The electronics on top of a hedge-trimming drone's hub need a lid against chips, dust and knocks; 20 are needed a year. Measured from the hub's centre on its flat top, x aft: a flight controller of 81 x 50 mm, centred at x = -5, stands 21 mm high, and two radios of 44 x 14 x 12 mm lie at y = ±35, with leads arching about 9 mm over the controller. Four M3 threads on an 80 x 80 mm square lie under a loose 2 mm hatch, which the same screws must hold down. Bolt heads of 5.5 mm stand at (±75.2, ±48.5), and a camera tower's foot begins at x = -83. The lid also carries a safety button with an M7 bush, whose body hangs 19 mm below the lid's top, and lets in two 2.5 mm leads from the front.

The lid is a one-piece box printed in nylon powder, since twenty a year would not repay a mould. It measures 150 x 96 x 42 mm with 2 mm walls. The height lets the button's body end about 23 mm over the hub, above the flight controller's top. The corners have an 8 mm radius because square ones would run into the neighbouring bolt heads.

Four wells of 10 mm carry the screws down to a 3 mm floor. The screws therefore clamp the hatch through that floor, stay short, and do not bend the roof. A 2 mm rib ties each well to the side wall. The button's 7.2 mm hole sits at (-55, -37), ahead of the flight controller, and a 12 mm port at x = -58 takes the leads. The two leads fill only 10 of its 113 mm², and the other 103 mm² or so would let chips and dust in through the roof, so a rubber grommet for a 12 mm hole in a 2 mm wall closes it. Its two holes are 2.2 mm, to grip the 2.5 mm leads, and it is split, to go round leads that already have their plugs. A shallow groove runs round the outside.

The model, in build123d:

```python
"""Hub cover."""

from build123d import *

M3_CLEAR = 3.4
HUB_SPACERS = (80, 80)
COVER, COVER_R, COVER_WALL, COVER_FLOOR, COVER_SEAM = (150, 96, 42), 8, 2, 3, (16, 1, 0.5)  # the seam's height, width and depth
BUTTON_AT, COVER_PORT = (-55, -37), (-58, 0)
UP = (0, 0, 1)
UNDER = (Align.CENTER, Align.CENTER, Align.MAX)


def facing(point, way):
    """A place whose z axis points along way. Screws and holes run from it against that axis."""
    return Location(Plane(origin=point, z_dir=way))


def corners(width, depth, x=0, y=0):
    return [(x + i * width / 2, y + k * depth / 2) for i in (-1, 1) for k in (-1, 1)]


def level(points, z, way=UP):
    return [facing((x, y, z), way) for x, y in points]


def drill(d, depth, *places):
    with Locations(*places):
        Cylinder(d / 2, depth, align=UNDER, mode=Mode.SUBTRACT)


def boss(d, length, *places):
    with Locations(*places):
        Cylinder(d / 2, length, align=UNDER)


def block(x, y, z, mode=Mode.ADD):
    with Locations((sum(x) / 2, sum(y) / 2, sum(z) / 2)):
        Box(abs(x[1] - x[0]), abs(y[1] - y[0]), abs(z[1] - z[0]), mode=mode)


(length, width, height), (seam_z, seam_w, seam_depth) = COVER, COVER_SEAM
with BuildPart() as cover:
    with BuildSketch():
        RectangleRounded(length, width, COVER_R)
    extrude(amount=height)
    fillet(cover.edges().group_by(Axis.Z)[-1], 3)
    with BuildSketch():
        RectangleRounded(length - 2 * COVER_WALL, width - 2 * COVER_WALL, COVER_R - COVER_WALL)
    extrude(amount=height - COVER_WALL, mode=Mode.SUBTRACT)
    with BuildSketch(Plane.XY.offset(seam_z)):
        Rectangle(length + 2, width + 2)
        RectangleRounded(length - 2 * seam_depth, width - 2 * seam_depth, COVER_R - seam_depth, mode=Mode.SUBTRACT)
    extrude(amount=seam_w, mode=Mode.SUBTRACT)
    wells = corners(*HUB_SPACERS)
    boss(10, height - 1, *level(wells, height - 1))
    for x, y in wells:  # ribs from the wells to the wall
        block((x - 1, x + 1), (y, y / abs(y) * (width / 2 - 1)), (0, height - 3))
    drill(6.6, height - COVER_FLOOR, *level(wells, height))
    drill(M3_CLEAR, height, *level(wells, height))
    drill(7.2, COVER_WALL, *level([BUTTON_AT], height))
    drill(12, COVER_WALL, *level([COVER_PORT], height))  # a split rubber grommet closes it round the leads

result = cover.part
```
